What touches the floor under a 50 kg walking robot? Its foot is a flat, polished aluminium plate that would slip and clatter. Design the layer beneath it.

- Plate outline, measured from under the ankle: toe edge 150 mm forward and 75 mm wide, with 10 mm corners. The sides widen to 93 mm at 10 mm forward, blended by a 200 mm radius, then run straight to the heel, 70 mm back, with 22 mm corners.
- The plate's underside is flat, except for sunk screw heads that must not reach the floor.
- Up to 12 mm of height is free.
- Load: 500 N standing on one foot, about 1.5 kN on landing, with sideways push at each step.
- Dry indoor floors, which must not be scratched.
- Left and right feet are alike. The yearly need is 200.

Grip and quiet landing both call for rubber, and a flat plate needs only a flat sheet. I use 8 mm natural rubber, laser-cut to the plate's outline, so it needs no mould and the edges line up.

The area is about 18,900 mm². A landing of 1.5 kN presses it with only 0.08 MPa, so the sheet stays nearly flat and the ankle keeps its height. Eight millimetres also stays within the 12 mm allowed.

It is a full sheet without screw holes. It is glued over the whole plate, which spreads the sideways push over the full area and covers the screw heads. The price is that the sole must be peeled off to reach them.

The tread is cut in the same pass: half-round notches of 5 mm diameter, four along each side of the heel and two in the toe edge. The outline is symmetrical, so one part fits both feet.

The model, in OpenSCAD:

```openscad
/* Sole. */

$fn = 96;

SOLE_T = 8;
FOOT = [[-37.5, -150, 10], [37.5, -150, 10], [46.5, -10, 200], [46.5, 70, 22], [-46.5, 70, 22], [-46.5, -10, 200]];
ARC_STEPS = 24;
eps = 0.01;

function heading(from, to) = atan2(to[1] - from[1], to[0] - from[0]);

// Points of the arc that rounds a corner of a counterclockwise outline.
function rounded(before, corner, after) =
    let (
        r = corner[2],
        start = heading(before, corner),
        turn = (heading(corner, after) - start + 360) % 360,
        run = r * tan(turn / 2),
        cx = corner[0] - run * cos(start) - r * sin(start),
        cy = corner[1] - run * sin(start) + r * cos(start)
    )
    [for (i = [0 : ARC_STEPS])
        let (angle = start - 90 + turn * i / ARC_STEPS)
        [cx + r * cos(angle), cy + r * sin(angle)]];

// A face through corners (u, v); the third number rounds that corner.
module outline(corners) {
    n = len(corners);
    polygon([
        for (i = [0 : n - 1])
            each rounded(corners[(i + n - 1) % n], corners[i], corners[(i + 1) % n])
    ]);
}

module holes(spots, z, diameter, depth) {
    for (spot = spots)
        translate([spot[0], spot[1], z - eps])
            cylinder(d = diameter, h = depth + 2 * eps);
}

difference() {
    linear_extrude(SOLE_T) outline(FOOT);

    // tread
    holes([
        for (side = [1, -1], y = [12, 22, 32, 42]) [side * 46.5, y],
        for (side = [1, -1]) [side * 16, FOOT[0][1]]
    ], 0, 5, SOLE_T);
}
```
